Background: a robot cell stands on a low deck, which a hand pallet truck carries from line to line. This part closes the deck's near end. Heights are from the floor, widths from the deck's centreline.

- Six M5 threads in the frame hold it: at 0 and ±297.6 mm across, each at heights of 25.7 and 140 mm. The frame is welded, so they may be a millimetre out.
- The folded deck cover drops over the frame. It is 636.2 mm wide inside, and its underside is at 178.1 mm.
- Two truck forks pass through, each 160 mm wide, from 110 to 270 mm either side of the centreline. Lowered, they are 85 mm high. Raised, they lift the deck by the frame's cross tubes, which lie right behind this part with their underside at 114.6 mm.
- The floor may be uneven and wet from cleaning.
- No sharp corners at shin height.
- 40 a year.

This is a flat closing sheet with openings, so I laser cut it from 1.9 mm stainless 304. It needs no fold, because six screws hold it to the frame.

It is 634.2 mm wide, which leaves 1 mm a side inside the cover. It reaches from 6 mm above the floor to 177.9 mm, so it touches neither an uneven floor nor the cover.

The fork openings are 176 mm wide, from 100 to 276 mm off centre, and 120 mm high. That leaves 10 mm inside and 6 mm outside each fork, and 35 mm above it. They are open at the bottom, so there is no sill for a fork to hit. A 58 mm band above them ties the three legs together.

Openings 112 mm high would clear a lowered fork too, but the band would then hang 2.6 mm below the cross tubes, so rising forks would catch the sheet first and put the deck's weight on it and its screws. At 120 mm, the openings' upper edge lies 5.4 mm above the tubes' underside, and the forks meet the tubes first.

The screw holes are 7 mm for M5, which takes up 1 mm of error each way, and a 9.5 mm button head still covers them. The outer corners are rounded to 3 mm. So are the four lower corners of the legs beside the fork openings: left square, they would be sharp, and the truck lifts them toward the shins.

The model, in FreeCAD:

```python
"""Deck end, drawn lying flat: x runs from the deck's centreline, y is the height from the floor."""

import FreeCAD as App
import Part
from FreeCAD import Vector

SKIN = 1.9
STOUT = 3.04
SLAB = 12.7
DECK_Z = 180
DECK_W = 640
DECK_HEM = 6
BALLAST_Z = DECK_Z - SKIN - SLAB
SIDE_GAP = STOUT
FRAME_W = DECK_W - 2 * (SKIN + SIDE_GAP)
RAIL_H = 127
CROSS_W = 50.8
TUBE_WALL = 4.76
BLOCK_W = 25.4
FORK_X, FORK_W, FORK_H = 188, 176, 120  # the openings end above the cross tubes' underside, so that the forks lift the frame
CLADDING_HOLE = 7
END_SCREW_X, END_SCREW_Z = FRAME_W / 2 - TUBE_WALL - BLOCK_W / 2, BALLAST_Z - RAIL_H - BLOCK_W / 2


def upright_edges(shape):
    return [e for e in shape.Edges if e.BoundBox.ZLength > SKIN / 2]


def holes(shape, points, d, depth):
    return shape.cut([Part.makeCylinder(d / 2, depth, Vector(x, y, 0)) for x, y in points])


def pad(x, y, w, h, amount, r):
    box = Part.makeBox(w, h, amount, Vector(x - w / 2, y - h / 2, 0))
    return box.makeFillet(r, upright_edges(box))


def pocket(shape, points, w, h, depth, r):
    return shape.cut([pad(x, y, w, h, depth, r) for x, y in points])


CROSS_Z = BALLAST_Z - CROSS_W / 2
END_SCREWS = [(k * END_SCREW_X, z) for k in (-1, 0, 1) for z in (CROSS_Z, END_SCREW_Z)]

top = DECK_Z - SKIN - 0.2
sheet = pad(0, (top + DECK_HEM) / 2, DECK_W - 2 * SKIN - 2, top - DECK_HEM, SKIN, 3)
sheet = pocket(sheet, [(side * FORK_X, 0) for side in (-1, 1)], FORK_W, 2 * FORK_H, SKIN, 4)
corners = [e for e in upright_edges(sheet) if abs(e.CenterOfMass.y - DECK_HEM) < 0.01]
corners.sort(key=lambda e: e.CenterOfMass.x)
sheet = sheet.makeFillet(3, corners[1:-1])  # the legs' corners beside the forks; the outermost are round already
sheet = holes(sheet, END_SCREWS, CLADDING_HOLE, SKIN)

result = sheet
Part.show(result)
```
